A slotted aluminium rail lies on a robot's deck, and its sawn ends would scratch hands. This part closes an end and holds it down.

Datum: the middle of the rail's end face at deck level, X pointing away from the rail.
- The rail is 20 mm wide and 10 high. Its slot has a floor 6.2 mm wide at 3.8 mm height, widens evenly from there to 11 mm at 6.6 mm, is 11 mm wide from 6.6 to 8.2 mm, and has a 6.2 mm mouth above.
- An M3 screw comes up through the deck at X = 5.3. Its nut, 5.5 mm across flats, goes on top, where students have no room for a spanner.
- The rail's nearest other screw can be 51.5 mm away. Lifting the robot by this end pulls the rail up with as much as 10.4 N.
- All four corners of the robot should take the same part: 6,000 a year.

At 6,000 a year one small mould pays, and the shape is symmetrical about the rail's centreline, so one cavity serves every corner. It is dark grey PA6.

The body is a wedge that falls from the rail's 10 mm height to 2 mm over 8.7 mm and covers the sawn end. A 5.7 mm wide pocket keeps the nut from turning, over a 2 mm floor with a 3.4 mm hole.

A key reaches 5 mm into the slot, 0.25 mm above its floor. When the end of the rail lifts, the floor meets the key. With all 10.4 N at the key's tip, its root sees 10.4 x 5 / 16.6 mm³ = 3 MPa. A short tongue fills the slot's mouth.

The mould opens upward with 1° of draft. One slide forms the key. Another forms a three-cornered recess in each cheek, which thins the thickest plastic.

The model, in FreeCAD:

```python
"""Rail cap. A wedge that plugs the rail's end and bolts to the deck; X points away from the rail."""

import math

import FreeCAD as App
import Part
from FreeCAD import Vector

M3_HOLE = 3.2
DRAFT = 1
LEAD = 0.3  # lead-in chamfers
RAIL_W = 20
RAIL_T = 10
SLOT_W, SLOT_FLOOR, SLOT_LIP, SLOT_ROOM, SLOT_KNEE = 6.2, 3.8, 8.2, 11, 6.6
CAP_L, CAP_BACK, CAP_CHEEK, CAP_NOSE_W, CAP_FLOOR = 8.7, 1.8, 2.5, 10.4, 2
CAP_SCREW_X, CAP_POCKET_W, CAP_PLAY, CAP_TONGUE, CAP_KEY = 5.3, 5.7, 0.25, 2, 5
CAP_RECESS = [(5.9, 1.3), (11, 1.3), (11, 8.3)]


def closed(half):
    """A closed outline from its half on +Y, which runs toward -X."""
    return half + [(x, -y) for x, y in reversed(half)]


def drafted(points, direction):
    """A convex outline extruded along direction, narrowing by the draft."""
    inset = direction.Length * math.tan(math.radians(DRAFT))
    end = []
    for before, point, after in zip(points[-1:] + points[:-1], points, points[1:] + points[:1]):
        u = (point - before).normalize()
        v = (after - point).normalize()
        end.append(point + direction + (v - u) * (inset / u.cross(v).Length))
    wires = [Part.makePolygon(outline + outline[:1]) for outline in (points, end)]
    return Part.makeLoft(wires, True, True)


def cap_recesses():
    """A three-cornered recess in each cheek of a rail cap."""
    return [
        drafted([Vector(CAP_L, side * y, z) for y, z in CAP_RECESS], Vector(CAP_CHEEK - CAP_L, 0, 0))
        for side in (1, -1)
    ]


def pocket_outline(z, grow):
    """The nut pocket's outline at height z, grown by the draft; it runs out past the nose."""
    r = 2.4 + grow
    x, y = CAP_BACK - grow, CAP_POCKET_W / 2 + grow
    out = CAP_BACK + 2 * CAP_L
    m = r * (1 - math.sqrt(0.5))
    a, b, c = Vector(out, -y, z), Vector(x + r, -y, z), Vector(x, r - y, z)
    d, e, f = Vector(x, y - r, z), Vector(x + r, y, z), Vector(out, y, z)
    return Part.Wire([
        Part.LineSegment(a, b).toShape(),
        Part.Arc(b, Vector(x + m, m - y, z), c).toShape(),
        Part.LineSegment(c, d).toShape(),
        Part.Arc(d, Vector(x + m, y - m, z), e).toShape(),
        Part.LineSegment(e, f).toShape(),
        Part.LineSegment(f, a).toShape(),
    ])


neck, room, floor = SLOT_W / 2 - CAP_PLAY, SLOT_ROOM / 2 - CAP_PLAY, SLOT_FLOOR + CAP_PLAY

outline = closed([(CAP_L, CAP_NOSE_W / 2), (CAP_CHEEK, RAIL_W / 2), (-1, RAIL_W / 2)])
# draft and a sharp foot for the mould's parting
cap = drafted([Vector(x, y, 0) for x, y in outline], Vector(0, 0, RAIL_T))
top_edges = [
    e for e in cap.Edges
    if all(v.Z > RAIL_T - 0.01 for v in e.Vertexes) and e.BoundBox.YLength < 0.01
]
cap = cap.makeFillet(1.2, top_edges)

side = [(0, 0), (CAP_L, 0), (CAP_L, CAP_FLOOR), (CAP_BACK, RAIL_T), (0, RAIL_T), (0, 0)]
wedge = Part.Face(Part.makePolygon([Vector(x, -RAIL_W, z) for x, z in side]))
cap = cap.common(wedge.extrude(Vector(0, 2 * RAIL_W, 0)))

# A pocket that keeps the nut from turning, and the screw's hole
pocket = Part.makeLoft([
    pocket_outline(CAP_FLOOR, 0),
    pocket_outline(CAP_FLOOR + RAIL_T, RAIL_T * math.tan(math.radians(DRAFT))),
], True, True)
cap = cap.cut(pocket)
cap = cap.cut(Part.makeCylinder(M3_HOLE / 2 + 0.1, CAP_FLOOR, Vector(CAP_SCREW_X, 0, 0)))
for recess in cap_recesses():
    cap = cap.cut(recess)

# Tongue in the slot's mouth, and a key under its lips
tongue = Part.makeBox(CAP_TONGUE, 2 * neck, RAIL_T - SLOT_KNEE, Vector(-CAP_TONGUE, -neck, SLOT_KNEE))
half = [(neck, floor), (room, SLOT_KNEE + 0.1), (room, SLOT_LIP - 2 * CAP_PLAY)]
key_outline = half + [(-y, z) for y, z in reversed(half)]
key = drafted([Vector(0, y, z) for y, z in key_outline], Vector(-CAP_KEY, 0, 0))
cap = cap.fuse(tongue).fuse(key).removeSplitter()
key_end = min(cap.Faces, key=lambda f: f.CenterOfMass.x)
cap = cap.makeChamfer(LEAD, key_end.Edges)

result = cap
Part.show(result)
```
